The steel deck of an assembly machine rests on pads welded to its frame. Design the pad for the four corners.

Datum: the frame's outer corner, on its top face.

- Below it are a 60 mm square post with 4 mm wall, open at the top, and two 60 mm wide rails running away from it at right angles, all flush.
- The post's outer edge has a 6 mm radius.
- An M10 countersunk screw comes down through the deck at 43 mm from both outer faces and reaches 11 mm below the deck's underside.
- Pads must lie in one plane after welding, with the deck bearing directly on them.
- Load: up to 0.8 kN down, allowing for uneven seating.
- Indoors, painted with the frame. Yearly need: 48.

The pad has to close the post, bridge its joints with both rails and hold a thread. An L does all three: arms 150 mm long and 60 mm wide, each reaching 90 mm onto its rail. That gives long welds beside the joint, and no plate hangs into the cabinet.

I cut it by laser from 15 mm S235, which welds readily to the frame. Of the thickness, 12 mm come from the screw: its 11 mm reach is all thread, 1.1 times the diameter, and the tip stays inside the plate. The other 3 mm are there to be milled. The hole at 43 mm lies over the hollow of the post, 8 mm clear of the inner wall face, so drill and tap can run through.

Thread the hole after welding, when heat can no longer move or distort it. The outer corner repeats the tube's 6 mm radius, the arm ends have 5 mm, and the inside corner 8 mm.

Milling brings the pads into one plane. Welding pulls the frame out of true, and 12 mm plate would leave only 1 mm under the screw's tip to mill away. Once the frame is welded, mill all its pads in one setting, leave at least 12 mm on each, and only then tap the holes. I ask the designer of the frame's other pads for 15 mm plate too, or they would lie too low.

CAD program (CadQuery, mm):

```python
"""Corner pad."""

import cadquery as cq

TUBE = 60
TUBE_R = 6
PAD_T = 15  # as cut: up to 3 is milled off once the frame is welded
CORNER_PAD = 150
CORNER_PAD_HOLE = 43
DECK_SCREW_D = 10

pad = (
    cq.Workplane("XY")
    .polyline([(0, 0), (CORNER_PAD, 0), (CORNER_PAD, TUBE), (TUBE, TUBE), (TUBE, CORNER_PAD), (0, CORNER_PAD)])
    .close()
    .extrude(PAD_T)
)
pad = pad.edges("|Z and (>X or >Y)").fillet(5)
pad = pad.edges("|Z").edges(cq.selectors.NearestToPointSelector((TUBE, TUBE, PAD_T / 2))).fillet(8)
pad = pad.edges("|Z").edges(cq.selectors.NearestToPointSelector((0, 0, PAD_T / 2))).fillet(TUBE_R)
pad = (
    pad.faces(">Z")
    .workplane(origin=(CORNER_PAD_HOLE, CORNER_PAD_HOLE, PAD_T))
    .hole(DECK_SCREW_D)
)

result = pad
```
